A parallel beam about 7.5 mm wide leaves a spectrophotometer's optics hood and must reach the docked sample module without room light or dust getting in, through a silica window 22 mm across and 2 mm thick that users can wipe once the module is off. From the outer face of the hood's 1.5 mm wall, which has a 24.2 mm hole, the engine's front panel ends 42 mm ahead and has a 31 mm hole, through which the part must be fitted; the module's panel follows at 53 mm, carrying a foam ring 5 mm thick with a 20 mm bore, which seals when squeezed by 25 to 40%. The hood stands on the engine's base on M4 screws in 5.5 mm holes, with the outer face of its front wall 40 mm behind the base's front edge. The module docks along the beam; 1,000 a year at 15 to 35 C.

The foam sets the length. The tube ends 49.7 mm from the hood, so 53 - 49.7 = 3.3 mm is left for 5 mm of foam, a squeeze of 34%. The foam seals from 3.75 down to 3.0 mm, but the hood can shift by 0.75 mm either way in its screw holes, which would give 19 to 49%. So the hood must be set with a 40 mm gauge from the base's front edge before its screws are tightened. The foam's push goes through a shoulder into the hood's wall and not into the adhesive. Behind the shoulder a 23.9 mm spigot, 6 mm long, centres the tube in the 24.2 mm hole and leaves a gap for glue.

The outside diameter of 29.5 mm passes the panel's 31 mm hole with 0.75 mm all round. The window lies flush in the front end, where a cloth reaches it, in a seat 22.2 mm wide and 2 mm deep. The 0.1 mm of play all round lets glass and metal expand differently. The 18 mm bore gives the window a 2.1 mm ledge and leaves 5 mm round the beam.

All of it is round, so it is turned from 6061-T6 bar in two set-ups, and anodised black against reflections.

CAD program (OpenSCAD, mm):

```openscad
// Port tube.

$fn = 96;

TUBE_SEAT = 530;
TUBE_END = 480.3;

long = TUBE_SEAT - TUBE_END;

// A body of revolution about z from [diameter, z] corners.
module turned(profile) {
    rotate_extrude()
        polygon([for (c = profile) [c[0] / 2, c[1]]]);
}

module tube() {
    turned([
        [18, -6],
        [23, -6],
        [23.9, -5.5],
        [23.9, 0],
        [29.5, 0],
        [29.5, long],
        [22.2, long],
        [22.2, long - 2],
        [18, long - 2]
    ]);
}

tube();
```
